The leading end of a mobile robot needs a low outer wall, 120 a year, that closes its sides and end yet slides off outward for service. With x from the robot's middle toward this end and z from the ground, it stands under a deck 950 × 680 mm in full outline with 80 mm corners, whose underside is at z 213, and it meets side panels that end at x 68. It must pass a bumper bar 500 mm wide at z 40 to 120, leave a safety scanner at x 430 free to look out at z 137 over 79° to each side, and make room for corner lights that reach down to z 197 round each corner and 90 mm beyond; sensor heads with their tops at z 64 look out beneath it, and people brush against it.

One strip can wrap the whole end, so no seam falls on a corner. It is 2 mm DC01, about 1.42 m long when flat, laser-cut and then rolled to the two 80 mm corners. After that it is welded to the deck and coated with it.

The lower edge is at z = 65, just above the sensor heads. The strip starts at x = 70, which leaves a 2 mm seam to the side panels.

One opening, 510 mm wide and reaching up to z = 152, serves both bumper and scanner. It passes the bar with 5 mm on each side. From the scanner's axis, 45 mm behind the outer face, its ends lie at 80°. The beam has 15 mm of height above it.

The notches for the lights leave 45 mm of sheet above the opening's ends. Free edges are ground 0.3 mm, because people touch them.

The part in CadQuery (millimetres):

```python
"""Skirt of the leading end. Open round the bumper and the scanner's beam, so that it slides off over them."""

import cadquery as cq

LENGTH, WIDTH, CORNER_R = 950, 680, 80
SKIN = 2  # sheet of the cover
SHEET_BREAK = 0.3  # cut edges of sheet and plate that a hand meets are broken so far before coating
SKIRT_Z = 65
DECK_Z = 215
UNDER_DECK = DECK_Z - SKIN
SEAM = 2
WAIST = 68
CORNER = (LENGTH / 2 - CORNER_R, WIDTH / 2 - CORNER_R)
NOTCH = 18
NOTCH_LEG = 90
HOOD_Z = 174
SAFE_Z = 70
SCAN_Z, SCAN_GAP = SAFE_Z + 67, (510, 15)  # the beam, at 137, meets a 144 pallet and the 200 lying test piece of ISO 3691-4; the skirt is open to 15 over it


def block(x0, x1, y0, y1, z0, z1):
    return cq.Workplane("XY").box(abs(x1 - x0), abs(y1 - y0), abs(z1 - z0)).translate(((x0 + x1) / 2, (y0 + y1) / 2, (z0 + z1) / 2))


def skirt_half(start=WAIST):
    half = (
        cq.Workplane("XY", origin=(0, 0, SKIRT_Z))
        .rect(LENGTH, WIDTH)
        .extrude(UNDER_DECK - SKIRT_Z)
        .edges("|Z")
        .fillet(CORNER_R)
        .faces("<Z or >Z")
        .shell(-SKIN)
        .intersect(block(start, LENGTH, -WIDTH, WIDTH, 0, DECK_Z))
    )
    for s in (-1, 1):  # notches for the corner lights
        half = half.cut(block(CORNER[0] - NOTCH_LEG, LENGTH, s * (CORNER[1] - NOTCH_LEG), s * WIDTH, DECK_Z - NOTCH, DECK_Z))
    return half


def is_notch_edge(e):
    """The outer edges of the notches in a skirt's top."""
    p = e.startPoint()
    outside = p.x > LENGTH / 2 - SKIN / 2 or abs(p.y) > WIDTH / 2 - SKIN / 2
    return outside and HOOD_Z - 1 < e.BoundingBox().zmin < UNDER_DECK - 1


def is_cut_edge(e):
    """The lower edge, the opening and the two ends at the seam."""
    box = e.BoundingBox()
    return box.zmax < DECK_Z - NOTCH - 1 or box.xmax < WAIST + SEAM + 1


opening = (
    cq.Workplane("YZ", origin=(LENGTH / 2 - SKIN, 0, 0))
    .rect(SCAN_GAP[0], 2 * (SCAN_Z + SCAN_GAP[1]))
    .extrude(SKIN)
    .edges("|X")
    .fillet(5)
)

# the lower edge, the opening, the two ends at the seam, and the notches
skirt = (
    skirt_half(WAIST + SEAM)
    .cut(opening)
    .edges()
    .filter(lambda e: e.Length() > 2 * SKIN and (is_cut_edge(e) or is_notch_edge(e)))
    .chamfer(SHEET_BREAK)
)

result = skirt
```
